A downward camera sensor on our pipe drone needs some light on the floor. Please design a holder for one 3 mm LED that shines straight down, ahead of the craft's front web.

The datum is the centre of a hole in the web's vertical front face, 26 mm above the floor. The hole is level, 4.4 mm across and 6 mm deep, and goes on as a 2.2 mm passage for the leads. The LED is 3 mm across with a 3.8 mm collar and is 5 mm long overall. Its two leads are 0.8 mm each and must not hang free.

There is no load beyond the part's own weight and landing shocks. The craft is assembled by hand, 20 a year, in dry conditions.

Leads that may not hang free suggest a hollow stem. It is 4 mm outside with a 2.1 mm bore, which passes two 0.8 mm leads side by side. Six millimetres of it go into the web, with 0.2 mm all round for glue.

The stem carries an upright barrel, 7 mm across, with its axis 12.5 mm ahead of the web. The barrel's 4.1 mm bore clears the LED's collar and opens downward. A 10 mm flange closes the top with a skin of 1 mm. The stem's bore breaks into the barrel, so the leads turn down to the LED inside the part. The collar is loose in the bore, so the LED is glued in. It stands 0.7 mm out of the barrel, which leaves 1.7 mm above it for the leads.

Two hollow shapes crossing at right angles are simple to sinter in PA12. For 20 a year no other process repays its set-up on so small a piece.

The part in build123d (millimetres):

```python
"""Lamp holder. A flanged barrel for a 3 mm LED that lights the floor, on a hollow stem; the origin is where the stem's axis meets the barrel's, 12.5 mm ahead of the hole's centre in the web's face.
z is up and +y runs into the web; WEB_EDGE and LAMP_Y are measured from the craft's middle."""

from build123d import *

WEB_EDGE = 85
LAMP_Y = -97.5
LAMP_STEM_D = 4
LAMP_STEM_IN = 6
LAMP_FLANGE_D, LAMP_D, LAMP_DROP = 10, 7, 5
UP = (Align.CENTER, Align.CENTER, Align.MIN)
DOWN = (Align.CENTER, Align.CENTER, Align.MAX)

with BuildPart() as p:
    with Locations((0, 0, LAMP_STEM_D / 2 + 0.2)):
        Cylinder(LAMP_FLANGE_D / 2, 1.2, align=DOWN)
        Cylinder(LAMP_D / 2, LAMP_DROP + LAMP_STEM_D / 2, align=DOWN)
    with Locations(Plane((0, 0, 0), z_dir=(0, 1, 0))):
        Cylinder(LAMP_STEM_D / 2, -LAMP_Y - WEB_EDGE + LAMP_STEM_IN, align=UP)
        Cylinder(1.05, -LAMP_Y, align=UP, mode=Mode.SUBTRACT)
    with Locations((0, 0, 1.2)):
        Cylinder(2.05, 2 * LAMP_DROP, align=DOWN, mode=Mode.SUBTRACT)

result = p.part
```
